On the breaker's lower front cover, the operator needs one clear panel round the buttons and indicators, with room for their legends. Design that plate; 300 a year.

It lies on the flat front of the steel cover, which is 880 mm wide and reaches from 48 to 528 mm above the floor. Cover screws sit 406 mm either side of centre. The plate must leave these openings in the cover free (x from the centre line, z from the floor):

- trip button, 45 mm round: x -82, z 208
- close button, 45 mm round: x 64, z 208
- hand crank, 45 mm round: x 0, z 102
- spring indicator, 44 x 38 mm: x -9, z 223
- position indicator, 35 x 36 mm: x 58, z 279
- counter, 34 x 18 mm: x -96, z 170

It carries no load. Indoors, -25 to +40 °C.

Six openings are given, so what remains to choose is the outline and the sheet.

The plate is 286 x 345 mm, centred 240 mm above the floor. That frames all the openings with at least 12 mm of margin and leaves a free field 115 mm high across the top for text. Its sides end far inside the cover screws, so the cover comes off with the plate on it.

The steel cover behind gives all the stiffness, so 1 mm aluminium is enough. It is light and does not rust at its many cut edges. Paint gives the ground for the legends.

The openings repeat the cover's sizes exactly, so no edge of the plate stands in front of a button or indicator. The narrowest bridge, between trip button and counter, is 6.5 mm, which a laser cuts without trouble. For 300 a year a punching tool would not pay. Corners are rounded by 3 mm, and the plate is glued on, so no screw heads disturb the panel.

The model, in CadQuery:

```python
"""Control plate.

The origin is the middle of its back, on the cover's centre line and 240 above the floor. x runs to the right, y up (the brief's z), z out of the cover.
"""

import cadquery as cq

CONTROL_PLATE, CONTROL_Z, PORT_D = (286, 345), 240, 45
BUTTON_Z, TRIP_X, CLOSE_X = 208, -82, 64
SPRING_WINDOW, POSITION_WINDOW, COUNTER_WINDOW = (-9, 223), (58, 279), (-96, 170)
LABEL_T = 1
WORM_Z = 102


def control_openings(origin, depth):
    base = cq.Workplane("XY", origin=(-origin[0], -origin[1], 0))
    openings = (
        base.pushPoints([(TRIP_X, BUTTON_Z), (CLOSE_X, BUTTON_Z), (0, WORM_Z)])
        .circle(PORT_D / 2)
        .extrude(depth)
    )
    for size, centre in zip(((44, 38), (35, 36), (34, 18)), (SPRING_WINDOW, POSITION_WINDOW, COUNTER_WINDOW)):
        window = base.center(*centre).rect(*size).extrude(depth).edges("|Z").fillet(1)
        openings = openings.union(window)
    return openings


result = (
    cq.Workplane("XY")
    .rect(*CONTROL_PLATE)
    .extrude(LABEL_T)
    .edges("|Z")
    .fillet(3)
    .cut(control_openings((0, CONTROL_Z), LABEL_T))
)
```
